Job: turn the axle of a robot vacuum's drive wheel. The axle is steel, 5 mm across and knurled here. Heights run from the face of its 7 mm collar. The axle steps down at 9.4 mm, where a thrust washer sits.

The driver has 12 teeth of module 0.7, shift +0.3 and 20° pressure angle. It is 16.8 mm away, at heights −0.2 to 5.9 mm, and the ratio is 3. On the driver's shaft, directly above its teeth, sits a wheel of 11.8 mm radius, from 5.9 mm up to 9.2 mm. It passes close to the axle.

Torque at the axle is 0.25 N m running and 1 N m at peak, in both directions. The gearbox is greased. Quantity: 500,000 a year.

Thirty-six teeth give the ratio. At 1 N m they carry 1,000/12.6 = 79 N, so the material is nylon with 30% glass.

The gear is moulded straight over the axle's knurl for 9.2 mm. The shear there is 1,000/(2π × 2.5² × 9.2) = 2.8 MPa, and no press fit has to hold the torque.

The teeth are 5.3 mm wide and stop 0.6 mm below the neighbouring wheel. Above them only a hub continues. That wheel's rim comes within 5 mm of the axle's centre, so the hub is 8.4 mm across and clears it by 0.8 mm.

Both faces are cored 2 mm deep, which leaves a 1.3 mm web in the middle. Wall thickness stays even and the rim moulds round. At the hub the web sees 1,000/(2π × 4.2² × 1.3) = 7 MPa.

The part in CadQuery (millimetres):

```python
"""Output gear. The face of the axle's collar lies at z = 19.9."""

import math
import cadquery as cq

DRAFT = 0.75
STAGES = [(0.5, 12, 36, 0.3), (0.5, 15, 53, 0.2), (0.7, 16, 32, 0.15), (0.7, 12, 36, 0.3)]
PRESSURE_ANGLE, BACKLASH = 20, 0.14  # backlash in modules
OUTPUT_H, OUTPUT_HUB_H, OUTPUT_HUB_D = (19.9, 25.2), 29.1, 8.4
GEAR_RIM = 1.4
AXLE_D = 5


def polar(radius, angle):
    return radius * math.cos(math.radians(angle)), radius * math.sin(math.radians(angle))


def turned(profile):
    """A body of revolution about z through points (radius, height)."""
    return cq.Workplane("XZ").polyline(profile).close().revolve(360, (0, 0, 0), (0, 1, 0))


def lean(height, draft=DRAFT):
    return height * math.tan(math.radians(draft))


def root_radius(module, teeth, shift):
    return module * (teeth / 2 - 1.25 + shift)


def gear_outline(module, teeth, shift):
    """Involute spur teeth with filleted roots; one tooth points along +x."""
    pressure = math.radians(PRESSURE_ANGLE)
    base, root, tip = module * teeth / 2 * math.cos(pressure), root_radius(module, teeth, shift), module * (teeth / 2 + 1 + shift)
    at_base = (math.pi / 2 + 2 * shift * math.tan(pressure) - BACKLASH / 2) / teeth + math.tan(pressure) - pressure

    def half_angle(radius):
        roll = math.acos(min(base / radius, 1))
        return math.degrees(at_base - math.tan(roll) + roll)

    start = root + 0.25 * module
    flank = [(r, half_angle(r)) for r in (start + (tip - start) * k / 4 for k in range(5))]
    pitch = 360 / teeth
    outline = cq.Workplane("XY").moveTo(*polar(start, -flank[0][1]))
    for tooth in (k * pitch for k in range(teeth)):
        rising = [polar(r, tooth - a) for r, a in flank]
        falling = [polar(r, tooth + a) for r, a in reversed(flank)]
        outline = (
            outline.spline(rising[1:], includeCurrent=True)
            .threePointArc(polar(tip, tooth), falling[0])
            .spline(falling[1:], includeCurrent=True)
            .threePointArc(polar(root, tooth + pitch / 2), polar(start, tooth + pitch - flank[0][1]))
        )
    return outline.close()


def recess(inner, outer, mouth, floor):
    """The ring that is cored out between a gear's hub and its rim."""
    slope = lean(abs(floor - mouth), 2)
    return turned([(inner, mouth), (outer, mouth), (outer - slope, floor), (inner + slope, floor)])


module, _, teeth, shift = STAGES[3]
low, high = OUTPUT_H
hub_r = OUTPUT_HUB_D / 2
hub = turned([(0, high), (hub_r, high), (hub_r - lean(OUTPUT_HUB_H - high), OUTPUT_HUB_H), (0, OUTPUT_HUB_H)])
rim = root_radius(module, teeth, -shift) - GEAR_RIM - 0.4
axle = cq.Workplane("XY", origin=(0, 0, low)).circle(AXLE_D / 2).extrude(OUTPUT_HUB_H - low)

result = (
    gear_outline(module, teeth, -shift)
    .extrude(high - low)
    .translate((0, 0, low))
    .union(hub)
    .cut(recess(hub_r, rim, low, low + 2))
    .cut(recess(hub_r, rim, high, high - 2))
    .cut(axle)  # moulded over the axle's knurl
)
```
